- Middle layer of a three-layer beam that joins the two swept wings of a small single-use glider, passing round the front of its cargo bay.
- Datum: x from the centreline, y aft from the nose, z up from the ground.
- The rear layer's front face lies at y 72.5. Near x ±41 it turns aft by 35° on each side, round a 31.5 mm radius.
- The front layer is glued on ahead. The whole beam may be 4.7 mm thick, since the webs of the wing spars are glued to its front.
- The front layer ends at x ±185, the rear one at ±159.
- Body side walls straddle the beam at x ±40 to 43. They need its top edge at z 114 and no slot in it.
- Belly inside: z 49 at the middle. Room in the wing: z 84 to 114 at x 132, and 85 to 113 at x 172.
- Load: 25 N up on each wing, 204 mm out along the arm from x 132, shared by three layers.
- Dry; every gram counts. 100 a year, no dies.

Bending at the wing root sizes this layer. Its third of the moment is 25 × 204 / 3 = 1,700 N mm. In 1.5 mm card, about 29.5 mm deep there, that gives 1,700 / (1.5 × 29.5² / 6) = 7.8 MPa, against 10 to 15 for dry card.

The blank is laser-cut flat. It has no score at the bends, since a crease would be the weak line in a beam. It is dampened with glue and clamped round a form with its neighbours, and takes a 31.6 mm inside radius that leaves a 0.1 mm glue line.

Across the body it is 64 mm deep, from z 50 to 114. The depth to spare there allows two holes in each arm, 30 and 20 mm across, and the stress beside them stays under 5 MPa. The arms end at x ±172, midway between the other two layers, so the beam thins in steps.

The model, in build123d:

```python
"""Middle doubler."""

import math
from build123d import *

SKIN = 1
BOARD = 1.5  # ribs, former, floor, plies of the joiner
GLUE = 0.1  # glue line, and play on each side of a tab
SCORE_WIDTH, SCORE_DEPTH = 0.6, 0.25  # of a scored fold; the two curves of this part have no score
FLAP = 7
ROOT_X = 132
TIP_X = 490
WING_NOSE = ((75, 89), (367, 94))  # (y, z) at the root and at the tip
WING_TOP = ((58, 85, 370.5), (17, 106, 376), (8, 140, 388), (-1, 177, 397), (-6, 208, 406), (-12, 246, 418))
WING_CHIN = (-45, 85, 91)  # slope, and z of its rear crease at the root and at the tip
WING_FALL, WING_RISE = -2, 14  # slopes of the wing's underside, ahead of the spar and behind it
EDGE_DEPTH = 2 * SKIN + GLUE
JOINER_Y = 74
JOINER_Z, JOINER_RADIUS = (50, 114), 30  # its lower and upper edge across the body; inside of its two curves
JOINER_ENDS_X = (185, 172, 159)  # of its plies, from the front
JOINER_WINDOWS = ((26, 85, 30), (58, 91, 20))  # along the arm from its curve's corner, z, diameter
SPAR_ROOT_Y, SPAR_SWEEP = 132, 35  # rear face of the web


def tan(degrees):
    return math.tan(math.radians(degrees))


def polar(length, degrees):
    return Vector(length * math.cos(math.radians(degrees)), length * math.sin(math.radians(degrees)))


def athwart(y):
    """The plane of a former: its x is the airframe's x, its y the airframe's z."""
    return Plane.XZ.offset(-y)


def flipped(v):
    return Vector(-v.X, v.Y, v.Z)


def seen(plane, point):
    local = plane.to_local_coords(point)
    return local.X, local.Y


def facet(*corners):
    return Face(Wire.make_polygon(corners))


def run(p, slope, y):
    return Vector(p.X, y, p.Z + (y - p.Y) * tan(slope))


def drop(p, slope, z):
    return Vector(p.X, p.Y + (z - p.Z) / tan(slope), z)


def meet(p, slope_p, q, slope_q):
    return run(p, slope_p, (q.Z - p.Z + p.Y * tan(slope_p) - q.Y * tan(slope_q)) / (tan(slope_p) - tan(slope_q)))


def top_line(nose, rows, k):
    line = [nose]
    for row in rows:
        line.append(run(line[-1], row[0], row[1 + k]))
    return line


def wing_section(x, k):
    top = top_line(Vector(x, *WING_NOSE[k]), WING_TOP, k)
    chin, tail = drop(top[0], WING_CHIN[0], WING_CHIN[1 + k]), top[-1] - Vector(0, 0, EDGE_DEPTH)
    flap = run(tail, WING_TOP[-1][0], tail.Y - FLAP)
    return top, [top[0], chin, meet(chin, WING_FALL, flap, WING_RISE), flap, tail]


class Surface:
    """Flat facets between two sections. Creases count from 0 at the nose: 1, 2 ... on top, -1, -2 ... underneath."""

    def __init__(self, *sections):
        self.first, self.last = 1 - len(sections[0][1]), len(sections[0][0]) - 1
        self.inner, self.outer = ({k: (top if k > 0 else under)[abs(k)] for k in range(self.first, self.last + 1)} for top, under in sections)
        self.normal = {k: (self.outer[k] - self.inner[k]).cross(self.inner[k + 1] - self.inner[k]).normalized() for k in range(self.first, self.last)}

    def spot(self, u, cut, lift=0):
        """Where crease u (a fraction lies between two), lifted off the outer surface, passes through the plane cut."""
        k = math.floor(u)
        if u != k:
            return self.spot(k, cut, lift) * (k + 1 - u) + self.spot(k + 1, cut, lift) * (u - k)
        n, m = self.normal[max(k - 1, self.first)], self.normal[min(k, self.last - 1)]
        p, way = self.inner[k] + (n + m) * (lift / (1 + n.dot(m))), self.outer[k] - self.inner[k]
        return p + way * ((cut.origin - p).dot(cut.z_dir) / way.dot(cut.z_dir))

    def point(self, k, x, y, lift=0):
        """The point of facet k (from crease k to k + 1) over x, y."""
        n, p = self.normal[k], self.inner[k] + self.normal[k] * lift
        return Vector(x, y, p.Z - (n.X * (x - p.X) + n.Y * (y - p.Y)) / n.Z)

    def walls(self, first, last, lift=-SKIN):
        """The inside of the facets between two creases, each as a point and its outward normal."""
        return [(self.inner[k] + self.normal[k] * lift, self.normal[k]) for k in range(first, last)]

    def rails(self, creases, start, end, lift=-SKIN):
        return [(self.spot(u, start, lift), self.spot(u, end, lift)) for u in creases]


WING = Surface(wing_section(ROOT_X, 0), wing_section(TIP_X, 1))


def wall(axis, at, side):
    """A limit for room(): nothing beyond this coordinate, on that side."""
    return axis.direction * at, axis.direction * side


def room(plane, thick, walls):
    """The outline, in plane, of the largest plate that fits between the walls with a glue line."""
    outline = [plane.from_local_coords((x, y, 0)) for x, y in ((-600, -600), (600, -600), (600, 600), (-600, 600))]
    for point, normal in walls:
        over = [(p - point).dot(normal) + GLUE + abs(normal.dot(plane.z_dir)) * thick / 2 for p in outline]
        kept = []
        for p, q, a, b in zip(outline, outline[1:] + outline[:1], over, over[1:] + over[:1]):
            if a <= 0:
                kept.append(p)
            if a * b < 0:
                kept.append(p + (q - p) * (a / (a - b)))
        outline = kept
    return [seen(plane, p) for p in outline]


def fold(faces, creases, thick, curve=0):
    """One sheet through flat faces that meet at creases: each face is extruded, each fold revolved.
    A fold is scored, and so thinner, unless it is a curve of that radius."""
    faces, normals, folds = list(faces), [face.normal_at() for face in faces], []
    for k, (a, _) in enumerate(creases):
        n, m = normals[k : k + 2]
        angle, axis = n.get_angle(m), n.cross(m).normalized()
        ridge = 1 if (faces[k].center() - a).dot(axis.cross(n)) < 0 else -1
        radius = (curve or max(thick, SCORE_WIDTH / math.radians(angle))) + thick * (ridge < 0)
        ends = []
        for j, inward in ((k, axis.cross(n) * -ridge), (k + 1, axis.cross(m) * ridge)):
            tangent = Plane(a + inward * (radius * tan(angle / 2)), z_dir=inward)
            faces[j] = faces[j].split(tangent)
            along = [(Vector(v) - a).dot(axis) for v in faces[j].vertices() if abs(tangent.to_local_coords(Vector(v)).Z) < 1e-4]
            ends.append((tangent.origin, min(along), max(along)))
        start, depth = ends[0][0], n * (thick if curve else thick - SCORE_DEPTH)
        p, q = start + axis * max(e[1] for e in ends), start + axis * min(e[2] for e in ends)
        folds.append((facet(p, q, q + depth, p + depth), Axis(start - n * (ridge * radius), axis), angle))
    with BuildPart() as sheet:
        for face, normal in zip(faces, normals):
            extrude(face, amount=thick, dir=normal)
        for profile, axis, angle in folds:
            revolve(profile, axis, angle)
    return sheet.part


SPAR_WAY, SPAR_AFT = polar(1, SPAR_SWEEP), polar(1, 90 + SPAR_SWEEP)
SPAR_ROOT = Vector(ROOT_X, SPAR_ROOT_Y)
PLY = BOARD + GLUE
JOINER_THICK = len(JOINER_ENDS_X) * PLY - GLUE
JOINER_AFT = SPAR_ROOT + SPAR_AFT * (GLUE + JOINER_THICK)
JOINER_CORNER = JOINER_AFT + SPAR_WAY * ((JOINER_Y - JOINER_AFT.Y) / SPAR_WAY.Y)  # where its rear faces would meet
JOINER_CURVE = JOINER_RADIUS * tan(SPAR_SWEEP / 2)  # from there to each end of the curve
k = 1

ahead = (len(JOINER_ENDS_X) - 1 - k) * PLY
corner = JOINER_CORNER + Vector(tan(SPAR_SWEEP / 2), -1) * ahead
arm = Plane(JOINER_CORNER - SPAR_AFT * (ahead + BOARD / 2), SPAR_WAY, -SPAR_AFT)
start, root = seen(arm, corner)[0], seen(arm, SPAR_ROOT)[0]
tongue = room(arm, BOARD, [*WING.walls(-2, -1), *WING.walls(2, 4), wall(Axis.Z, JOINER_Z[1], 1), (SPAR_ROOT, -SPAR_WAY), wall(Axis.X, JOINER_ENDS_X[k], 1)])
heel = min(point for point in tongue if point[0] < root + 1 and point[1] < sum(JOINER_Z) * 0.6)
with BuildSketch(athwart(corner.Y)) as centre:
    with Locations((0, JOINER_Z[0])):
        Rectangle(2 * corner.X, JOINER_Z[1] - JOINER_Z[0], align=(Align.CENTER, Align.MIN))
with BuildSketch(arm.offset(-BOARD / 2)) as left:
    Polygon(*tongue, align=None)
    Polygon((start, JOINER_Z[0]), (JOINER_CURVE, JOINER_Z[0]), heel, (heel[0], JOINER_Z[1]), (start, JOINER_Z[1]), align=None)
    for along, z, diameter in JOINER_WINDOWS * (ahead > 0):  # the rear ply is whole, and carries the battery
        with Locations((along, z)):
            Circle(diameter / 2, mode=Mode.SUBTRACT)
faces = [left.sketch.face().mirror(Plane.YZ), centre.sketch.face(), left.sketch.face()]
faces = [face if face.normal_at().Y < 0 else -face for face in faces]

result = fold(faces, [(flipped(corner), None), (corner, None)], BOARD, JOINER_RADIUS + ahead)
```
